This axle lets a wet measuring wheel swivel and slide under a ceiling robot, and carries water up to it.
- Datum: the underside of the wheel's fork; distances run downward.
- Fork: a socket 6.15 mm wide and 4 deep above the datum, with a 3.4 mm waterway behind it.
- Guide: a bronze bush of 8.1 mm bore, from 8 to 33 mm at mid travel. Its upper end stops the inward slide after 6 mm.
- Spring: 11.6 mm outside, 17 long at mid travel, standing on the bush at 19 mm and pushing the fork up with 2 to 4.3 N.
- A stop ring occupies 38 to 46 mm, held by an M3 set screw that presses on the axle at 42 mm.
- Rotary union below: M5 stud 4.5 long, sealing under an 8 mm collar.
- The wheel trails by 18 mm and drags with up to 2.6 N, 51 mm above the bush.
- The water carries a measured voltage: no bare metal in it. 20 a year.

No metal may touch the water, so I turn the axle from PBT with 30% glass, which is stiff and hardly swells when wet. Turning keeps the journal round and in line with the bore.

The journal is 8 mm, with 0.1 mm of play in the bush, and a 3 mm bore carries the water. A 6 mm spigot, 4 long, is glued into the fork. Below it a flange, 14 mm across and 2 thick, does two jobs: the spring presses on it, and its lower face meets the bush after exactly 6 mm of slide.

The axle ends 47 mm below the fork, 1 mm past the stop ring, so the union's collar seals on a free, flat face. The M5 thread is 6.5 deep and leaves 1.5 mm of wall. The stop ring's set screw presses on just this wall, so tighten it only lightly, or it dents the thread: the ring holds back no more than the spring's 2 N.

Trail and drag together bend it with 4.3 x 18 + 2.6 x 51 = 210 N mm. Even if the spigot took all of it, its 20 mm³ would see only about 11 MPa.

The part in CadQuery (millimetres):

```python
"""Swivel axle. Hollow; the rotary union screws into its end, M5.

z = 0 is the fork's underside, and z points up. FORK_Z, BUSH_Z and STOP_Z count from the middle of the robot's chassis plate, 14 mm higher."""

import cadquery as cq

SLIDE_OUT = 5
FORK_Z = -14
SWIVEL_D, SWIVEL_BORE, SPIGOT_D, SPIGOT_L, SEAT_D, SEAT_T = 8, 3, 6, 4, 14, 2
SPRING_L = 17
BUSH_L = 14
BUSH_Z = FORK_Z - SEAT_T - SPRING_L
STOP_H = 8
STOP_Z = BUSH_Z - BUSH_L - SLIDE_OUT - STOP_H
UNION_STUD_D = 5
UNION_TAP = 6.5


def section(*points):
    """Half an outline (r, z), to be revolved about z."""
    return cq.Workplane("XZ").polyline(points).close()


SWIVEL_END = STOP_Z - 1 - FORK_Z  # from the fork's foot
UNION_DRILL, UNION_DRILL_L = 4.2, UNION_TAP + 1.5

r = SWIVEL_D / 2
axle = section(
    (SWIVEL_BORE / 2, SPIGOT_L),
    (SPIGOT_D / 2 - 0.4, SPIGOT_L),
    (SPIGOT_D / 2, SPIGOT_L - 0.4),
    (SPIGOT_D / 2, 0),
    (SEAT_D / 2, 0),
    (SEAT_D / 2, -SEAT_T),
    (r, -SEAT_T),
    (r, SWIVEL_END + 0.5),
    (r - 0.5, SWIVEL_END),
    (UNION_STUD_D / 2, SWIVEL_END),
    (UNION_STUD_D / 2, SWIVEL_END + UNION_TAP),
    (UNION_DRILL / 2, SWIVEL_END + UNION_TAP),
    (UNION_DRILL / 2, SWIVEL_END + UNION_DRILL_L),
    (SWIVEL_BORE / 2, SWIVEL_END + UNION_DRILL_L + 0.35),
).revolve(360, (0, 0, 0), (0, 1, 0))

result = axle
```
